- Seals a plastic cover to a machined wrist housing on a robot arm, to IP54.
- Both faces are flat and slope 23° from square to the joint's axis.
- Seen along that axis, the housing's opening is Ø79.4. The cover's rim lies 65 mm from the axis at the high side, then 59, 50.2, 44.5 and 42.3 mm at each further 15°, and 42.2 mm for the rest, alike on both sides. On the slope itself, lengths uphill are 1/cos 23° greater.
- Hard stops hold the faces 1.3 mm apart.
- Inside the seal, the cover has a skirt that reaches 3 mm into the opening, with 0.3 mm of play all round.
- Three screws inside the opening close the cover; none passes through the seal.
- The cover is removed for service and must take its seal along.
- We need 500 a year.

The cover stops at a fixed gap of 1.3 mm, so thickness alone sets the squeeze. Closed-cell foam 2 mm thick is pressed by 35%, which takes up moulding errors in a plastic rim without bending it between its three screws.

The outline follows the cover's rim 0.1 mm inside it. Laid flat, it is a drop about 116 mm long and 84 mm wide. At the sides the rim lies only 2.5 mm outside the opening, so I make the band 2.5 mm wide, measured towards the centre. At the sides that uses all the face there is, and 0.1 mm hangs over the opening, just short of the skirt. Near the high end there is face to spare, but the rim runs aslant there, so the band is only about 2 mm across: still as wide as it is thick.

The shape is flat and irregular, so it is cut with a steel-rule die from self-adhesive sheet. The adhesive side goes on the cover, and the seal comes off with it.

The model, in CadQuery:

```python
"""J6 gasket."""

import math
import cadquery as cq


class Cover:
    """A bevelled cover on a sloping face. X runs up the slope; widths are as seen along the joint's axis."""

    slope = 23  # the rim lies in one plane
    rim = (65, 59, 50.2, 44.5, 42.3, 42.2)  # radius every 15 degrees from the high side; the last holds for the rest


GASKET_T = 2
GASKET_W = 2.5


def polar(r, angle):
    return r * math.cos(math.radians(angle)), r * math.sin(math.radians(angle))


def oval_points(cover, inset=0.0):
    """An outline of the bevel's rim, in the sloping face's own plane."""
    stretch = 1 / math.cos(math.radians(cover.slope))
    points = []
    for step in range(-12, 12):
        x, y = polar(cover.rim[min(abs(step), len(cover.rim) - 1)], 15 * step)
        x *= stretch
        share = 1 - inset / math.hypot(x, y)
        points.append((x * share, y * share))
    return points


gasket = (
    cq.Workplane("XY")
    .spline(oval_points(Cover, 0.1), periodic=True, makeWire=True)
    .spline(oval_points(Cover, 0.1 + GASKET_W), periodic=True, makeWire=True)
    .extrude(GASKET_T)
)

result = gasket
```
